Downward-looking sensors hang under the nose of a spray drone, and crop stems or a careless hand will find them. We want a guard behind and below them, good for a 100 N push to the rear.

Datum: the flat belly, at the aircraft's centre; the nose points to -y. M4 threads are ready in the belly at x = ±108, y = -191 and -150. The sensor housing fills x = ±58, y = -344 to -243, down to 67 mm below the belly. The sensors themselves reach 86 mm down and end at y = -279; nothing may stand under them. A square rail crosses beneath the belly, with its top 39 mm down and its front face at y = -221. It comes away downward with the tank, so leave it free. 4,000 a year, outdoors, in chemicals.

A single bent tube can do this: two ends flat against the belly, running forward over the rail, then down in front of it and across behind the sensors. The crossbar's axis lies at y = -250, and its underside is 105 mm below the belly, about 20 mm lower than the sensors. It stays 23 mm behind them.

The tube is 12.7 mm with a 2 mm wall, in 6063-T6. A 100 N push puts 50 N on each side, 93 mm below the ends: 4.6 N m. At the front screw hole, the weakest section, that gives about 60 MPa.

All bends have a 28 mm radius, so one tool makes them. The tube is bent soft and aged afterwards, then drilled in a jig, which puts the four 4.5 mm holes right whatever the bends did. Powder coating in red protects its outside and makes it easy to see. The inside stays mostly bare, and spray and wash water can enter its open ends. With no way out, up to about 20 ml would stay in the crossbar and the sloping lengths above it, so a 4 mm hole through the crossbar's lower wall at x = 0 drains it. It is drilled in the same jig, before coating. A push to the rear hardly stresses the crossbar's underside, so the front screw hole is still the weakest section.

CAD program (build123d, mm):

```python
"""Guard bar. z = 0 is the ground, 507.1 mm below the belly; x and y start at the aircraft's centre."""

from build123d import *

ARM_Z = 552
TUBE_WALL = 2
DECK_T = 1.9  # the belly's sheet
FRAME_Y = 205
BEAM_H = 86
BEAM_LINE = 14
LINE_Y = FRAME_Y - BEAM_LINE
FLOOR_Z = ARM_Z - BEAM_H / 2
BELLY_Z = FLOOR_Z - DECK_T
BAR_D, BAR_BEND, BAR_X, BAR_SCREW_Y = 12.7, 28, 108, (-LINE_Y, -150)
BAR_PATH = [(BAR_X, -138, BELLY_Z - BAR_D / 2), (BAR_X, -226, BELLY_Z - BAR_D / 2), (62, -250, 408)]
ADD = Mode.ADD
CUT = Mode.SUBTRACT
Z = Vector(0, 0, 1)
BOTH = (-1, 1)


def symmetric(half):
    """The corners at +u, followed by their mirror images."""
    return half + [(-p[0], *p[1:]) for p in reversed(half) if p[0]]


def sketch(corners, inset=0):
    """A face through corners (u, v) or (u, v, radius), drawn in by inset."""
    if sum(a[0] * b[1] - a[1] * b[0] for a, b in zip(corners, corners[1:] + corners[:1])) < 0:
        corners = corners[::-1]
    points, moved, radii = [Vector(c[:2]) for c in corners], [], []
    for k, (point, corner) in enumerate(zip(points, corners)):
        a, b = (point - points[k - 1]).normalized(), (points[(k + 1) % len(points)] - point).normalized()
        moved.append(point + Z.cross(a + b) * (inset / (1 + a.dot(b))))
        radii.append(corner[2] - (inset if a.cross(b).Z > 0 else -inset) if len(corner) > 2 and corner[2] else 0)
    with BuildSketch() as face:
        Polygon(*moved, align=None)
        for point, r in zip(moved, radii):
            if r > 0:
                fillet(face.vertices().sort_by_distance(point)[0], r)
    return face.sketch.face()


def turned(profile, on=Plane.XY, arc=360, mode=ADD):
    """A profile (r, z) revolved about the plane's normal."""
    revolve(on.location * (Plane.XZ * sketch(profile)), Axis(on.origin, on.z_dir), arc, mode=mode)


def hole(at, along, d, depth, tap=0, ream=False, sink=0, pitch=0):
    """A machined hole; tap is the depth of its thread, pitch that of a fine one, sink the width of its countersink."""
    return {"at": tuple(at), "along": tuple(along), "d": d, "depth": depth, "tap": tap, "ream": ream, "sink": sink, "pitch": pitch}


TAP_DRILL = {3: 2.5, 4: 3.3, 5: 4.2, 6: 5, 10: 8.5}


def tap_drill(h):
    return h["d"] - h["pitch"] if h["pitch"] else TAP_DRILL[h["d"]]


def drill(holes):
    for h in holes:
        r, core = h["d"] / 2, (tap_drill(h) if h["tap"] else h["d"]) / 2
        thread = [(r, h["tap"]), (core, h["tap"])] if h["tap"] else []
        mouth = [(h["sink"] / 2, 0), (r, h["sink"] / 2 - r)] if h["sink"] else [(r, 0)]
        turned([(0, 0), *mouth, *thread, (core, h["depth"]), (0, h["depth"] + 0.6 * core)], Plane(h["at"], z_dir=h["along"]), mode=CUT)


def bent(points, radius, d, wall=0):
    """Rod or tube bent through points."""
    with BuildLine() as line:
        FilletPolyline(*points, radius=radius)
    with BuildSketch(Plane(points[0], z_dir=Vector(points[1]) - Vector(points[0]))) as section:
        Circle(d / 2)
        if wall:
            Circle(d / 2 - wall, mode=CUT)
    sweep(section.sketch, line.wire())


BAR_SCREWS = [(s * BAR_X, y) for y in BAR_SCREW_Y for s in BOTH]
BAR_POINTS = symmetric(BAR_PATH)
BAR_HOLES = [hole((x, y, BELLY_Z), -Z, 4.5, BAR_D + 1) for x, y in BAR_SCREWS]
BAR_DRAIN = hole((0, *BAR_PATH[-1][1:]), -Z, 4, BAR_D / 2 + 1)  # from the crossbar's axis down, so only through its lower wall

with BuildPart() as p:
    bent(BAR_POINTS, BAR_BEND, BAR_D, TUBE_WALL)
    drill([*BAR_HOLES, BAR_DRAIN])

result = p.part
```
